Closes a strain-relief clamp on a robot's cable loom. This half is put on sideways over the loom and drawn up to the other half by screws, in the open; only then is the other half fixed to a wall, with this one on it.

- Datum: loom axis, mating plane through it
- Rubber insert round the loom: 39 mm dia, 14 mm high, squeezed to 37
- Two M4 threads in the fixed half, 27.5 mm either side of the axis, at the insert's mid height; the fixed half's face lies 0.5 mm behind the mating plane
- Room: 26 mm from the axis on this side, where a wall stands; 45 mm to left and right
- A 150 N pull along the loom is held by friction of the rubber
- Number needed: 400 a year

A half ring with two ears does this job. It is milled from 6061 and drilled in a jig.

The bore is 37 mm, so tightening takes 2 mm off the insert's diameter. The part is as high as the insert, 14 mm, and presses on all of it. The mating face is set back 0.5 mm. With the other half that leaves a 1 mm gap, so the screws load the rubber and not metal on metal.

With a wall 26 mm away the ring's outside stops at 23 mm, which leaves 4.5 mm of wall. The ears reach 7 mm from the axis: an M4 head on them ends at 11 mm, well inside the room. They run out to 32 mm each side, 4.5 mm past the screws, with clearance holes, since the threads are in the other half.

The fillet between ring and ear is only 2 mm, so that the screw heads sit flat: a 7 mm head reaches in to 24 mm from the axis, and the fillet ends at 23.3 mm. One of 4.5 mm would run out to 25 mm, and lift the head's edge by 0.1 mm.

The part in CadQuery (millimetres):

```python
"""Loom cap. The loom's axis is z and the mating plane x = 0; z = 0 lies on the wall that the other half is fixed to, 12 mm above this part."""

import math
import cadquery as cq

CLEARANCE = {3: 3.4, 4: 4.5, 5: 5.5, 6: 6.6, 10: 11}
INSERT_H = 14
LOOM_BORE = 37
LOOM_R = 23
LOOM_EAR = 7
LOOM_LEG_H = 12
LOOM_FILLET = 2  # ends short of the screw heads
LOOM_CAP_HALF = 32
LOOM_SCREW_Y = 27.5
CLAMP_GAP = 0.5

LOOM_H = LOOM_LEG_H + INSERT_H
LOOM_SCREWS = [(side * LOOM_SCREW_Y, INSERT_H / 2 - LOOM_H) for side in (-1, 1)]


def loom_outline(ear, half):
    """Half a ring with two ears, open toward -x."""
    y = math.sqrt(LOOM_R**2 - ear**2)
    return (
        cq.Workplane("XY", origin=(0, 0, -LOOM_H))
        .moveTo(CLAMP_GAP, -half)
        .lineTo(ear, -half)
        .lineTo(ear, -y)
        .threePointArc((LOOM_R, 0), (ear, y))
        .lineTo(ear, half)
        .lineTo(CLAMP_GAP, half)
        .close()
    )


result = (
    loom_outline(LOOM_EAR, LOOM_CAP_HALF)
    .extrude(INSERT_H)
    .edges("|Z")
    .filter(lambda e: abs(e.Center().y) < LOOM_SCREW_Y)
    .fillet(LOOM_FILLET)
    .copyWorkplane(cq.Workplane("XY"))
    .circle(LOOM_BORE / 2)
    .cutThruAll()
    .copyWorkplane(cq.Workplane("YZ"))
    .pushPoints(LOOM_SCREWS)
    .circle(CLEARANCE[4] / 2)
    .cutThruAll()
)
```
